The body of a violin maker's finger plane, pinched in damp hands; 3,000 a year.

Datum: mid-length, level with the sole's lowest point.
- Blade: 8.0 × 2.0 mm, rising rearward at 40°. Its underside's line meets datum level 3.3 mm forward. The edge is 6.1 mm forward and 0.25 mm up, its corners 5.7 mm forward. It projects about 0.1 mm, with 0.3 to 1 mm open ahead. It is pressed down 3.1 and 22.2 mm behind the edge.
- Cross pin: 2.5 mm diameter, 12.4 mm long, ends flush, axis 1.2 mm forward, 10.7 mm up; heads 3.0 mm across, 0.6 mm deep on 118° cones. It pulls square off the blade with 800 N.
- The blade's 8.0 mm wide clamp enters from the rear.

The sole must enter hollows of 100 mm radius lengthwise and 28 mm across. Length 33 mm at most, mass 15 g at least.

The mass and the damp hands point to brass: this shape in aluminium would weigh only 6 g. I have it investment cast in CC754S, since over half of a milled block would be chips.

An 8.4 mm channel in the oval, 29 mm long tub gives the blade 0.4 mm of side play and leaves 2.0 mm walls within the pin's 12.4 mm. The rim is 13.7 mm high from the pin back, for 1.6 mm of wall over the hole, and 9.5 mm at the toe, to let shavings out.

The sole, with radii of 90 and 25 mm, is lowest 2 mm behind the middle, so the edge clears a flat bench.

The milled bed runs out at the heel, beyond the rear pressed place, and starts 0.2 mm behind the front one. The mouth is broached square, because rounded corners could touch the blade; its lip is 0.38 mm ahead of the edge.

CAD program (build123d, mm):

```python
"""Body."""

from math import radians, tan
from build123d import *

LENGTH, WIDTH, HEIGHT = 29.0, 12.4, 13.7
TOE_HEIGHT, TOE_WALL = 9.5, 2.5
RISE_X, TURN_X, TURN_Z, CREASE_X = -11.1, -5.6, 11.3, -1.6  # the rim's S-curve
CREASE_R = 1.0  # blends it into the level part
CHANNEL = 8.4  # between the side walls, which guide blade and cap
SOLE_R, CROWN_X = 90.0, 2.0  # the sole's curve along the plane, and its lowest place
SOLE_CROSS_R = 25.0  # its curve across the plane
BED_ANGLE, BED_X = 40.0, -3.3  # the bed's slope, and where it would meet z = 0
FLOOR, FLOOR_R = 2.5, 1.0  # ahead of the mouth, and its fillet
MOUTH_X, MOUTH_LENGTH = -4.4, 4.2  # the slot across the sole; its square corners clear the blade's
PIN_D = 2.5
SINK_D = 3.0  # its heads
SINK_DEPTH, DRILL_POINT = 0.6, 118.0  # the drilled recesses that the heads fill
BLADE_THICK = 2.0
GROOVE_AT = 7.6
WAIST = 3.3  # the metal left under the pin carries the clamp's bending
NOSE_AT, CAP_TILT = 1.1, 2.5  # where the nose bears along the bed, and the cap's angle to the blade
BED = Pos(BED_X, 0, 0) * Rot(0, -BED_ANGLE, 0)
CAP = BED * Pos(NOSE_AT, 0, BLADE_THICK) * Rot(0, -CAP_TILT, 0)
PIN_AT = (CAP * Pos(GROOVE_AT, 0, WAIST + PIN_D / 2)).position
PIN = Location(PIN_AT, (-90, 0, 0))


def on_bed(x):
    """The bed's (x, z) at x."""
    return x, (x - BED_X) * tan(radians(BED_ANGLE))


def make_throat():
    """The room between the walls, down to the floor and the bed."""
    with BuildPart() as throat:
        with BuildSketch(Plane.XZ):
            heel = on_bed(LENGTH / 2)
            Polygon((-LENGTH, FLOOR), (MOUTH_X, FLOOR), on_bed(MOUTH_X), heel, (-LENGTH, heel[1]), align=None)
        extrude(amount=WIDTH, both=True)
        with BuildSketch():
            with Locations((TOE_WALL - LENGTH / 2, 0)):
                SlotOverall(2 * LENGTH, CHANNEL, align=(Align.MIN, Align.CENTER))
        extrude(amount=2 * HEIGHT, both=True, mode=Mode.INTERSECT)
        floor = throat.edges().filter_by_position(Axis.Z, FLOOR - 0.01, FLOOR + 0.01)
        fillet(floor - floor.filter_by(Axis.Y), FLOOR_R)
    return throat.part


def make_outside():
    """The body's walls, sole and rim, still solid."""
    with BuildPart() as outside:
        with BuildSketch(Plane.XY.offset(HEIGHT)):
            SlotOverall(LENGTH, WIDTH)
        extrude(amount=-2 * HEIGHT)
        # convex sole
        with BuildSketch(Plane.YZ.offset(CROWN_X)):
            with Locations((0, SOLE_CROSS_R)):
                Circle(SOLE_CROSS_R)
        revolve(axis=Axis((CROWN_X, 0, SOLE_R), (0, 1, 0)), mode=Mode.INTERSECT)
        # low toe
        with BuildSketch(Plane.XZ):
            with BuildLine():
                level = Line((-LENGTH, TOE_HEIGHT), (RISE_X, TOE_HEIGHT))
                hollow = TangentArc(level @ 1, (TURN_X, TURN_Z), tangent=level % 1)
                crest = TangentArc(hollow @ 1, (CREASE_X, HEIGHT), tangent=hollow % 1)
                Polyline(crest @ 1, (-LENGTH, HEIGHT), level @ 0)
            make_face()
        extrude(amount=WIDTH, both=True, mode=Mode.SUBTRACT)
        fillet(outside.edges().filter_by(Axis.Y).group_by(Axis.Z)[-1], CREASE_R)
    return outside.part


def make_cross_pin():
    with BuildPart() as pin:
        Cylinder(PIN_D / 2, WIDTH)
        under_head, taper = WIDTH / 2 - SINK_DEPTH, (SINK_D - PIN_D) / 2 / tan(radians(DRILL_POINT / 2))
        with Locations(Plane.XY.offset(under_head), Plane.YX.offset(under_head)):
            Cylinder(SINK_D / 2, SINK_DEPTH, align=(Align.CENTER, Align.CENTER, Align.MIN))
            Cone(PIN_D / 2, SINK_D / 2, taper, align=(Align.CENTER, Align.CENTER, Align.MAX))
    return pin.part


with BuildPart() as body:
    add(make_outside())
    add(make_throat(), mode=Mode.SUBTRACT)
    # mouth
    with BuildSketch():
        with Locations((MOUTH_X, 0)):
            Rectangle(MOUTH_LENGTH, CHANNEL)
    extrude(amount=FLOOR + FLOOR_R, mode=Mode.SUBTRACT)
    # recessed pin holes, in line through both walls
    add(PIN * make_cross_pin(), mode=Mode.SUBTRACT)

result = body.part
```
